This shaft takes the drive across a toy's motor, from a gear at the lid to a star-shaped escape wheel at the frame. Lid and frame are 31 mm apart; measure from the lid's inner face.

A fixed post stands on each, 3 mm across and 7 long, and the shaft turns on the two. The driving wheel has 19 teeth of module 1.25, shifted 0.05, with a 20° pressure angle and a 26.9 tip diameter. It lies 0.2 to 2.7 down, 16.65 away including 0.4 of play. The star, 2.5 thick, lies 28.3 to 30.8 down; it is a separate piece, pushed on by hand, and must turn with the shaft.

In between, a spring and a wheel leave a radius of 3.9 free, but from 2.7 to 4.2 down there is more. Torque is at most 17.5 N mm, at about 690 rpm. Make 20 a year, with 0.2 end play at each end.

With the play taken off, the centre distance leaves seven teeth. They are 2.5 wide and shifted by 0.25 against undercut, with long tips to hold the contact.

Pinion and shaft are one piece of solid PLA. The shaft is a sleeve 6.4 across with a 3.3 bore right through, so both posts enter it and no separate spindle is needed. In torsion 17.5 N mm would give even a 4.9 round with that bore only 1 MPa.

The last 2.5 mm has two flats, 4.9 apart, on which the star slides and turns with it. Two flats are enough, as the star need not be timed.

The sleeve is thicker than the pinion's 5.8 root circle. Just below the teeth it therefore necks down to 5.6 over 1.2 mm. That keeps it clear of the driving wheel's tips, which come to 3.2 from the axis. It also lets the piece print pinion down, with the sleeve widening gently instead of bridging the tooth gaps.

CAD program (build123d, mm):

```python
"""Escape pinion. Z = 0 lies midway between frame and lid; the lid's inner face is Z = 15.5."""

import math
from build123d import *

RUN = 0.3  # turns freely
END = 0.2  # end play of the motor's wheels, at each end
INNER_X = 15.5
PRESSURE_ANGLE = 20
ESCAPE_PINION = (1.25, 7, 0.25, 11.6, 5.8)
TOOTH_THINNING = 0.1
GEAR_T = 2.5
GEAR_X = INNER_X - END - GEAR_T  # inner face of the two outer layers of gears
ESCAPE_POST = (3, 7)  # diameter and length of a short post on the frame and of one on the lid
ESCAPE_SLEEVE = (6.4, 4.9)
SLEEVE_NECK = (0.4, 1.2)  # deep, long


def polar(radius, angle, origin=(0, 0)):
    return (origin[0] + radius * math.cos(math.radians(angle)), origin[1] + radius * math.sin(math.radians(angle)))


ON_BED = (Align.CENTER, Align.CENTER, Align.MIN)
HANGING = (Align.CENTER, Align.CENTER, Align.MAX)


def gear_outline(gear, turn=0):
    """Involute spur teeth; the first points along X, or so many degrees past it."""
    module, teeth, shift, tip_d, root_d = gear
    pitch_r, alpha = module * teeth / 2, math.radians(PRESSURE_ANGLE)
    base_r, root_r, tip_r = pitch_r * math.cos(alpha), root_d / 2, tip_d / 2
    thick = module * (math.pi / 2 + 2 * shift * math.tan(alpha)) - TOOTH_THINNING
    start_r = max(base_r, root_r)
    flank = []
    for k in range(5):
        r = start_r + (tip_r - start_r) * (k / 4) ** 2
        roll = math.acos(min(base_r / r, 1))
        flank.append((r, math.degrees(thick / 2 / pitch_r + math.tan(alpha) - alpha - math.tan(roll) + roll)))
    step, foot, land, edges = 360 / teeth, flank[0][1], flank[-1][1], []
    for a in (turn + k * step for k in range(teeth)):
        for side in (-1, 1):
            edges.append(Edge.make_spline([Vector(polar(r, a + side * half)) for r, half in flank]))
            if root_r < start_r:
                edges.append(Edge.make_line(polar(root_r, a + side * foot), polar(start_r, a + side * foot)))
        edges.append(Edge.make_three_point_arc(*(polar(tip_r, a + k * land) for k in (-1, 0, 1))))
        edges.append(Edge.make_three_point_arc(*(polar(root_r, a + k) for k in (foot, step / 2, step - foot))))
    return upward(Face(Wire(edges)))


def upward(face):
    return face if face.normal_at().Z > 0 else -face


def flatted(diameter, flat, both=False, play=0):
    """A round with a flat toward -Y, or with two, as a shaft's section or, with play, a hub's bore."""
    with BuildSketch(mode=Mode.PRIVATE) as section:
        Circle((diameter + play) / 2)
        with Locations((0, -flat - play / 2)):
            Rectangle(2 * diameter, 2 * flat + play if both else 2 * diameter, align=(Align.CENTER, Align.MIN), mode=Mode.INTERSECT)
    return section.sketch


def mouths(piece, *ends):
    """Edges of the bores in a piece's lowest (0) and highest (-1) faces."""
    levels = piece.faces().filter_by(Plane.XY).group_by(Axis.Z)
    return [edge for end in ends or (0, -1) for face in levels[end] for wire in face.inner_wires() for edge in wire.edges()]


layers = [(ESCAPE_PINION, GEAR_X, GEAR_X + GEAR_T)]
sleeve = ESCAPE_SLEEVE
post_d = ESCAPE_POST[0]
seat = None

with BuildPart() as shaft:
    for gear, start, end in layers:
        with BuildSketch(Plane.XY.offset(start)):
            add(gear_outline(gear))
        extrude(amount=end - start)
    if sleeve:
        neck_depth, neck_l = SLEEVE_NECK
        with Locations((0, 0, layers[-1][1] - neck_l)):
            Cone(sleeve[0] / 2, sleeve[0] / 2 - neck_depth, neck_l, align=ON_BED)
            Cylinder(sleeve[0] / 2, layers[-1][1] - neck_l + GEAR_X, align=HANGING)
        with BuildSketch(Plane.XY.offset(-GEAR_X)):
            add(seat or flatted(sleeve[0], sleeve[1] / 2, both=True))
        extrude(amount=-GEAR_T)
    Hole((post_d + RUN) / 2)
    chamfer(mouths(shaft), 0.2)

result = shaft.part
```
